Two hundred a year are needed of a rope anchor that stands on the side of a catapult's rail, one on each side of every rail, clamped against the flat side face by an M6 bolt through its middle. The spliced eye of a 5 mm braking rope lies round it and must swing freely from pointing rearward to pointing forward as the trolley runs past, without slipping off. When the rope comes taut it pulls square to the bolt with up to 1.5 kN, and the anchor works outdoors in dust and wet grass.

A rope that swings round a bolt needs a round, smooth seat with a flange on each side, which is a lathe job. I turn it from aluminium 6061-T6 bar, part it off, face it and tumble it, so that no burr cuts the rope.

The groove is 6 mm wide for the 5 mm rope. Its root is 13 mm across and the flanges 20 mm, so it is 3.5 mm deep: more than half of the rope lies inside. Two flanges of 2 mm bring the length to 10 mm, which keeps the pull only 5 mm from the rail's face.

At the groove's inner end the lever is 3 mm: 1,500 × 3 / 204 mm³ = 22 MPa. The bore is 6.2 mm, a close fit on the M6 bolt, and the 20 mm flange gives the clamped joint a broad foot.

The part in build123d (millimetres):

```python
"""Bobbin. A braking rope's eye swivels in its groove."""

from build123d import *

BOBBIN = (20, 6.2, 10)
BOBBIN_GROOVE = (13, 6)


def rounded(corners):
    """A flat outline through corners (x, y) or (x, y, radius)."""
    with BuildSketch() as outline:
        Polygon(*[c[:2] for c in corners], align=None)
        for x, y, *radius in corners:
            if radius:
                fillet(outline.vertices().sort_by_distance((x, y, 0))[0], radius[0])
    face = outline.sketch.face()
    return face if face.normal_at().Z > 0 else -face


def turned(profile):
    """A round piece about z, from its (radius, z) corners."""
    with BuildPart() as part:
        with BuildSketch(Plane.XZ):
            add(rounded(profile))
        revolve(axis=Axis.Z)
    return part.part


(outside, bore, long), (root, wide) = BOBBIN, BOBBIN_GROOVE
half = [(bore / 2, 0), (outside / 2, 0), (outside / 2, (long - wide) / 2), (root / 2, (long - wide) / 2)]

result = turned([*half, *((r, long - z) for r, z in half[::-1])])
```
